The shoulder drive of a robot ends in a reducer output that must be tied to the fixed cheek round it, with up to 395 N m to carry. Measured outward along the axis, the output's face is at z = 122 mm: 80 mm across, 4 mm proud of a 113 mm case that turns against it, with eight M8 threads on a 55 mm circle and a 6 mm pin hole 13 mm off axis. The cheek offers a 142 mm bore and a seat at z = 112, in a recess 169 mm across, with twelve M6 threads on 155 mm, and the pin hole points midway between two threads of either circle; a central M12 plug and two grease points, which turn with the case on a 125 mm circle and at joint zero stand 60° and 240° anticlockwise from the pin hole, seen from outside, must stay within reach, and the yearly need is 1,500.

Output and seat lie 10 mm apart in height, and the case turns between them, so the piece is a dish. I turn it from C45. Both pilots and both faces are round about one axis, which keeps output and cheek in line.

A recess 3 mm deep centres the output. A pocket 117 mm across leaves 2 mm round the turning case, and a 141.9 mm pilot enters the cheek.

Friction carries the torque. Each M8 must clamp 395 / (8 × 0.0275 × 0.15) = 12 kN, which is within its reach in steel. The middle is 10 mm thick, and between the M8 holes the shear is about 14 MPa.

The pin only clocks the disc. Its hole is 6.8 mm deep and blind, so the pin can't walk out. A 16 mm hole in the middle leaves the plug in reach, and two 10 mm holes lead to the grease points when the joint stands at zero.

The part in FreeCAD (millimetres):

```python
"""Output disc."""

import math
import FreeCAD as App
import Part
from FreeCAD import Vector


def polar(r, angle, about=(0, 0)):
    return about[0] + r * math.cos(math.radians(angle)), about[1] + r * math.sin(math.radians(angle))


def ring(d, count, first=0, about=(0, 0)):
    return [polar(d / 2, first + 360 * k / count, about) for k in range(count)]


LEAD_IN = 0.5
WIDE_SLIP = 0.1
CLEAR = {6: 6.6, 8: 9}
PIN_ROOM = 0.5  # between a link's pin and the floor of its hole in a reducer's output
GEAR_2 = {"output": (80, 4), "nose": (113, 40), "output_bolts": (8, ring(55, 8, 22.5)), "dowel": (6, (13, 0))}
GREASE = ring(125, 2, 60)
CHEEK_OUT = 122
DISC_D, DISC_PILOT, DISC_SEAT, DISC_TOP, DISC_BOLTS = 168, 142, 112, 132, (6, ring(155, 12, 15))


def spun(profile):
    """The solid that a profile of (radius, z) sweeps about Z."""
    points = [Vector(r, 0, z) for r, z in profile]
    face = Part.Face(Part.makePolygon(points + points[:1]))
    return face.revolve(Vector(0, 0, 0), Vector(0, 0, 1), 360)


def holes(d, bottom, top, at):
    return [Part.makeCylinder(d / 2, top - bottom, Vector(x, y, bottom)) for x, y in at]


def pin_hole(gear, face, back, at):
    """What takes the pin of a reducer's output. Where the wall has room for the drill's point it is blind, so that the pin is shut in"""
    floor = face + gear["dowel"][0] + PIN_ROOM + 0.3
    return holes(gear["dowel"][0], face - 1, floor if back - floor > 3 else back + 4, at)


def broken(profile, size=LEAD_IN):
    """A profile with a chamfer on each square outside corner."""
    out = []
    for before, corner, after in zip(profile[-1:] + profile, profile, profile[1:] + profile):
        point = Vector(*corner, 0)
        a = (point - Vector(*before, 0)).normalize()
        b = (Vector(*after, 0) - point).normalize()
        if a.cross(b).z > 0.99:
            start, end = point - a * size, point + b * size
            out += [(start.x, start.y), (end.x, end.y)]
        else:
            out.append(corner)
    return out


def bolt_holes(bolts, bottom, top):
    m, at = bolts
    return holes(CLEAR[m], bottom - 1, top + 0.5, at)


def disc_plan():
    """The dished disc from the reducer's output to the cheek"""
    bore, out, pocket, pilot, hat = 8, GEAR_2["output"][0] / 2, GEAR_2["nose"][0] / 2 + 2, (DISC_PILOT - WIDE_SLIP) / 2, 71
    # the profile runs anticlockwise in (radius, z)
    profile = [(bore, CHEEK_OUT), (out, CHEEK_OUT), (out, CHEEK_OUT - 3), (pocket, CHEEK_OUT - 3), (pocket, DISC_SEAT - 4), (pilot, DISC_SEAT - 4), (pilot, DISC_SEAT),
               (DISC_D / 2, DISC_SEAT), (DISC_D / 2, CHEEK_OUT), (hat, CHEEK_OUT), (hat, DISC_TOP), (bore, DISC_TOP)]
    cuts = bolt_holes(GEAR_2["output_bolts"], CHEEK_OUT, DISC_TOP)
    cuts += bolt_holes(DISC_BOLTS, DISC_SEAT, CHEEK_OUT)
    cuts += pin_hole(GEAR_2, CHEEK_OUT, DISC_TOP, [GEAR_2["dowel"][1]])
    cuts += holes(10, DISC_SEAT - 5, DISC_TOP + 0.5, GREASE)  # grease ports
    return broken(profile), cuts


profile, cuts = disc_plan()

result = spun(profile).cut(cuts)
Part.show(result)
```
